Drivers pull this out in three steps to light their lamps, and push it home again. It is what they see of the switch on the dashboard.

- It screws on a steel rod: M4 stud 7.5 mm long, 5.4 mm shoulder. It must come off and go on again when the switch is fitted.
- Pushed hard, it stops on the end of a steel bushing, a flat ring from 6.1 to 8.1 mm diameter round the rod. Load 100 N.
- Pulled hard: 100 N on the thread.
- Sideways knock: 50 N on the head.
- Normal pull 10 to 35 N, with fingertips behind the head.
- Head no more than 30 mm across, length no more than 25 mm, so that it doesn't catch clothing.
- 50,000 a year, black.

A visible, handled shape at 50,000 a year means injection moulding, in black ABS. Plastic threads would wear with refitting, so the knob is moulded round a knurled brass M4 insert, 5 mm across and 8 mm long. A 100 N pull spreads over its 126 mm² of surface, at 0.8 MPa.

The head is 21.5 mm across on a 10.4 mm neck, which leaves about 5 mm behind the rim for fingertips. A 3.2 mm radius joins neck and head. The neck's flat end covers the bushing's ring: 100 N on 22.6 mm² is 4.4 MPa.

The mould parts at the rim, 16.2 mm up. The neck therefore widens toward the head, to 11.6 mm, and draws freely. The core pin passes through the insert and on to 15.8 mm depth, so the crowned face is 2.8 mm thick at its centre instead of a solid lump that would sink.

The model, in CadQuery:

```python
"""Knob."""

import math

import cadquery as cq

EDGE_R = 0.5
KNOB_D, KNOB_L, KNOB_RIM_Z, KNOB_RIM_R = 21.5, 18.6, 16.2, 0.8
RIM_FROM, RIM_ARC, KNOB_CROWN = -66, 112, (0.6, 1.3)  # the rim's arc in degrees, and the fullness of the face
NECK_D, NECK_TOP_D, NECK_TOP_Z, NECK_R = 10.4, 11.6, 14, 3.2
INSERT_D, INSERT_L, CORE_D, CORE_TIP_D, CORE_DEPTH = 5, 8, 3.2, 3, 15.8  # the core pin passes through the insert

rim = KNOB_D / 2


def rim_point(degrees):
    """A point of the rim's arc."""
    a = math.radians(degrees)
    return (rim - KNOB_RIM_R + KNOB_RIM_R * math.cos(a), KNOB_RIM_Z + KNOB_RIM_R * math.sin(a))


def rounded(before, corner, after, radius):
    """The two ends of the arc that rounds a corner."""
    corner = cq.Vector(*corner)
    back = (cq.Vector(*before) - corner).normalized()
    ahead = (cq.Vector(*after) - corner).normalized()
    length = radius / math.tan(back.getAngle(ahead) / 2)
    return [(p.x, p.y) for p in (corner + back * length, corner + ahead * length)]


foot, neck_top = (NECK_D / 2, 0), (NECK_TOP_D / 2, NECK_TOP_Z)
edge_start, edge_end = rounded((INSERT_D / 2, 0), foot, neck_top, EDGE_R)
neck_start, neck_end = rounded(foot, neck_top, rim_point(RIM_FROM), NECK_R)
tip_start, tip_end = rounded((0, CORE_DEPTH), (CORE_TIP_D / 2, CORE_DEPTH), (CORE_D / 2, INSERT_L), 1)

rim_to = math.radians(RIM_FROM + RIM_ARC)
crown_tangents = [
    (-KNOB_CROWN[0] * math.sin(rim_to), KNOB_CROWN[0] * math.cos(rim_to)),
    (-KNOB_CROWN[1], 0),
]

result = (
    cq.Workplane("XZ")
    .moveTo(INSERT_D / 2, 0)
    .lineTo(*edge_start)
    .tangentArcPoint(edge_end, relative=False)
    .lineTo(*neck_start)
    .tangentArcPoint(neck_end, relative=False)
    .lineTo(*rim_point(RIM_FROM))
    .threePointArc(rim_point(RIM_FROM + RIM_ARC / 2), rim_point(RIM_FROM + RIM_ARC))
    .spline([(0, KNOB_L)], tangents=crown_tangents, scale=False, includeCurrent=True)
    .lineTo(0, CORE_DEPTH)
    .lineTo(*tip_start)
    .tangentArcPoint(tip_end, relative=False)
    .lineTo(CORE_D / 2, INSERT_L)
    .lineTo(INSERT_D / 2, INSERT_L)
    .close()
    .revolve(360, (0, 0, 0), (0, 1, 0))
)
```
